We need 150 a year of the standing housing behind an autosampler's deck. It carries a pump in front, a motion drive inside and a cover with 55 N of bottles on top. Datum: front left corner of the machine on the bench; x right, y back, z up, in mm.

- Front face at y 322. The side walls stand inside the cover, whose own sides leave x 1.5 to 420.5 between them and hang down to z 240.
- Back panel at y 478.5 to 480, with M4 screws at x 14 and 408, z 70 and 330.
- Plinth top at z 31.5, with M4 threads at x 20 and 402, y 365 and 435.
- Pump axis at x 81, z 163: 30 mm spigot, four M5 screws on a 47.14 square, tube bushes of 9 at x 67 and 95, z 196.
- An arm travels between x 120 and 403, z 282 to 311. It is lowered in from above, already built.
- The drive is held by M4 screws: left at y 370 and 430, z 215; right at y 388 and 432, z 213; front at x 205, z 200.
- The cover's underside is at z 364.5, and its right side can't be reached for screws. Its M4 screws are on the left at y 340 and 460, z 300, and at the rear at x 14 and 408, z 353.
- A strip under the arm's opening is held to the front by M3 thumb screws at x 144.5 and 378.5, z 262. Behind it a key must reach the drive's belt clamp, whose screws are at x 273, z 244 and 258.
- Tubes pass the front at x 270 and 340, z 44.5, in grommets for 12 mm holes. A cable harness passes the right wall at y 400, z 85, in a grommet for a 20 mm hole.

One folded sheet can be front wall and both side walls, which keeps the pump and the drive in fixed relation. At this volume that means 1.5 mm steel, laser cut, bent and powder coated.

The arm decides the front. A closed slot would force it to be built in place, so the opening, x 118 to 405, runs out through the top edge and the finished drive drops in.

Inward lips 28 mm long at the foot take the plinth screws. Lips of 22 mm at the rear hold clinch nuts for the back panel and the cover. The right wall rises to z 364.5, so the cover rests on it where no screw can be reached; the left wall takes the cover's side screws.

The pump's spigot has a 31 mm hole and its screws 5.5 mm holes. The front also has a narrow upright slot at x 273 and two 12 mm holes low down, and the right wall has a 20 mm hole.

CAD program (CadQuery, mm):

```python
"""Upright, in the brief's datum. The header, or roof, is the cover."""

import math

import cadquery as cq

RIGHT, LEFT = cq.Vector(1, 0, 0), cq.Vector(-1, 0, 0)
BACK, FRONT = cq.Vector(0, 1, 0), cq.Vector(0, -1, 0)
UP = cq.Vector(0, 0, 1)
CLEAR = {2.5: 2.9, 3: 3.4, 4: 4.5, 5: 5.5}
CLINCH = {2.5: (4.2, 6.3, 1.5), 3: (4.2, 6.3, 1.5), 4: (5.4, 7.9, 2), 6: (8.7, 11, 4)}  # hole, body, height
NEMA23 = dict(side=56.4, pitch=47.14, screw=5.1, deep=5, pilot=38.1, corner=4)
SHEET = 1.5
BEND = 2 * SHEET  # outside radius
FOOT_H = 30
FLOOR = FOOT_H + SHEET
SAMPLER_W, WALL_Y, SAMPLER_BACK, ROOF = 422, 322, 480, 366
UPRIGHT_X = (SHEET, SAMPLER_W - BEND)  # the header is screwed to the left wall and the back, lies on the right wall's edge, and is free to the right and in front
SLOT_X, SLOT_Z = (120, 403), (282, 311)
LIP = 28
HARNESS_Y = 400
HARNESS_Z = 85
HARNESS_HOLE = 20
LIQUID_HOLE = 12
RINSE_WAY_X, WET_WAY_X, WALL_WAY_Z = 270, 340, 44.5  # where the tubes pass the wall, under the deck
WALL_SCREW_AT = (205, 200)  # the painted head in the wall; it holds a tab of the drive's frame
X_ROD_Y = (375, 445)
X_MID_Y = sum(X_ROD_Y) / 2
X_BELT_Z = 251
ARM_X = 298
X_CLAMP_X = -25
X_CLAMP_SPAN = 14
PUMP_X = 81
PUMP_Z = 163
MOUNT_SPIGOT = 30
PUMP_WAYS = ((-14, 33), (14, 33))
PUMP_WAY_BUSH = 9
PANEL_LIP = 22


def grid(us, vs):
    return [(u, v) for u in us for v in vs]


def both(size, middle=0):
    return (middle - size, middle + size)


UPRIGHT_SCREWS = grid((20, SAMPLER_W - 20), (365, 435))
HEADER_SIDE_SCREWS = grid((340, 460), (300,))
HEADER_BACK_SCREWS = grid((14, SAMPLER_W - 14), (ROOF - 13,))  # none on the right, where the tower stands
FRAME_SCREWS = grid((370, 430), (215,))
LEDGE_SCREWS = grid(both(22, X_MID_Y), (213,))
STRIP_SCREWS = grid(both(117, sum(SLOT_X) / 2), (262,))
BACK_SCREWS = grid((14, SAMPLER_W - 14), (70, 330))
PUMP_SCREWS = grid(both(NEMA23["pitch"] / 2, PUMP_X), both(NEMA23["pitch"] / 2, PUMP_Z))
WALL_WAYS = grid((RINSE_WAY_X, WET_WAY_X), (WALL_WAY_Z,))


def block(x, y, z):
    """A box between limits."""
    return cq.Workplane("XY", origin=(x[0], y[0], z[0])).box(x[1] - x[0], y[1] - y[0], z[1] - z[0], centered=False)


def bore(face, points, d, depth):
    return face.pushPoints(points).circle(d / 2).extrude(depth)


def flange(start, end, parent, leg, length, t=SHEET):
    """A square bend of inside radius t and its leg; start and end lie on the outside corner, and the parent sheet ends 2 t from it."""
    start, end = cq.Vector(start), cq.Vector(end)
    normal = parent.cross(leg)
    outer = 2 * t - 2 * t * math.sqrt(0.5)
    inner = 2 * t - t * math.sqrt(0.5)
    return (
        cq.Workplane(cq.Plane(start, parent, normal))
        .moveTo(2 * t, 0)
        .threePointArc((outer, outer), (0, 2 * t))
        .lineTo(0, length)
        .lineTo(t, length)
        .lineTo(t, 2 * t)
        .threePointArc((inner, inner), (2 * t, t))
        .close()
        .extrude((end - start).dot(normal))
    )


sides, rear, top = UPRIGHT_X, SAMPLER_BACK - SHEET, ROOF - BEND

upright = block((sides[0] + BEND, sides[1] - BEND), (WALL_Y, WALL_Y + SHEET), (FLOOR + BEND, top))
for x, inward in zip(sides, (RIGHT, LEFT)):
    upright = upright.union(flange((x, WALL_Y, FLOOR + BEND), (x, WALL_Y, top), inward, BACK, rear - WALL_Y - BEND))
    # lips for the plinth, the back and the header
    upright = upright.union(flange((x, 352, FLOOR), (x, 448, FLOOR), UP, inward, LIP))
    upright = upright.union(flange((x, rear, 50), (x, rear, ROOF - 5), FRONT, inward, PANEL_LIP))
upright = upright.union(block((sides[1] - SHEET, sides[1]), (WALL_Y + 8, rear - 8), (top, ROOF - SHEET)))  # the roof lies on this edge

notch = block((SLOT_X[0] - 2, SLOT_X[1] + 2), both(5, WALL_Y), (SLOT_Z[0] - 2, ROOF + 20)).edges("|Y").fillet(3)
upright = upright.cut(notch)  # the arm is lowered into this notch

wall = cq.Workplane("XZ", origin=(0, WALL_Y, 0))
back = cq.Workplane("XZ", origin=(0, rear, 0))
left = cq.Workplane("YZ", origin=(sides[0], 0, 0))
right = cq.Workplane("YZ", origin=(sides[1], 0, 0))
floor = cq.Workplane("XY", origin=(0, 0, FLOOR))

upright = (
    upright
    .cut(bore(left, HEADER_SIDE_SCREWS, CLINCH[4][0], SHEET))
    .cut(bore(back, HEADER_BACK_SCREWS + BACK_SCREWS, CLINCH[4][0], SHEET))
    .cut(bore(wall, STRIP_SCREWS, CLINCH[3][0], -SHEET))
    .cut(bore(floor, UPRIGHT_SCREWS, CLEAR[4], SHEET))
    .cut(bore(left, FRAME_SCREWS, CLEAR[4], SHEET))
    .cut(bore(right, LEDGE_SCREWS, CLEAR[4], -SHEET))
    .cut(bore(wall, [WALL_SCREW_AT], CLEAR[4], -SHEET))
    .cut(bore(wall, [(PUMP_X, PUMP_Z)], MOUNT_SPIGOT + 1, -SHEET))
    .cut(bore(wall, PUMP_SCREWS, CLEAR[5], -SHEET))
    .cut(bore(wall, [(PUMP_X + u, PUMP_Z + v) for u, v in PUMP_WAYS], PUMP_WAY_BUSH + 0.5, -SHEET))
    .cut(bore(wall, WALL_WAYS, LIQUID_HOLE, -SHEET))
    .cut(wall.pushPoints([(ARM_X + X_CLAMP_X, X_BELT_Z)]).slot2D(X_CLAMP_SPAN + 5, 5, 90).extrude(-SHEET))  # behind the strip: a key reaches the belt clamp
    .cut(bore(right, [(HARNESS_Y, HARNESS_Z)], HARNESS_HOLE, -SHEET))
)

result = upright
```
